- A plain bearing for the slow joints of a subsea digging grab. One pattern serves both places.
- Pin: steel, 199.6 mm in diameter, greased.
- Hinges: two bushes share a boss 200 mm long and carry 0.5 MN each. Grease arrives at the boss's middle and must reach both.
- Cylinder trunnions: one bush in a boss 90 mm long carries 0.86 MN.
- Both bosses are steel, 290 mm outside, and bored to suit.
- Beside each boss the next part turns against it, with 11 mm between the steel faces. The bush must take side thrust there.
- Swing is up to 80° in about 30 s, in silty sea water.
- 12 a year.

The trunnion sets the pressure: 0.86 MN on 200 × 100 mm is 43 MPa. At this slow swing, greased phosphor bronze can carry that, and it wears before the pin does.

The bore is turned to 200 mm, 0.4 mm over the pin. Pressing the bush in closes it by about 0.08 mm, which leaves about 0.32 mm of play. A 15 mm wall makes the seat 230 mm and leaves 30 mm of steel round it in the boss. The seat is 0.1 mm oversize, so it is pressed in and stays.

The seat is 90 mm long. It fills the short boss, and two of them leave a 20 mm grease chamber in the middle of the long one. A flange 10 mm thick and 280 mm across takes the side thrust and leaves 1 mm of end play in the 11 mm gap. The 1 mm chamfers lead in both the bush and the pin.

Each bush is turned from cast bronze tube, which wastes little metal in the bore, and ground on its seat.

CAD program (CadQuery, mm):

```python
"""Main bush."""

import cadquery as cq

MAIN_PIN = 200
PRESS_FIT = 0.1
BUSH_WALL, BUSH_SEAT, FLANGE_T, FLANGE_RIM = 15, 90, 10, 25

pin = MAIN_PIN

seat = pin + 2 * BUSH_WALL
flange = (
    cq.Workplane("XY")
    .circle(seat / 2 + FLANGE_RIM)
    .circle(pin / 2)
    .extrude(FLANGE_T)
)
piece = (
    cq.Workplane("XY")
    .circle((seat + PRESS_FIT) / 2)
    .circle(pin / 2)
    .extrude(-BUSH_SEAT)
    .union(flange)
)

# both ends of the bore and the foot of the seat, not the flange's rim
result = (
    piece.faces("<Z or >Z")
    .edges("%CIRCLE")
    .filter(lambda e: e.radius() < seat / 2 + PRESS_FIT)
    .chamfer(1)
)
```
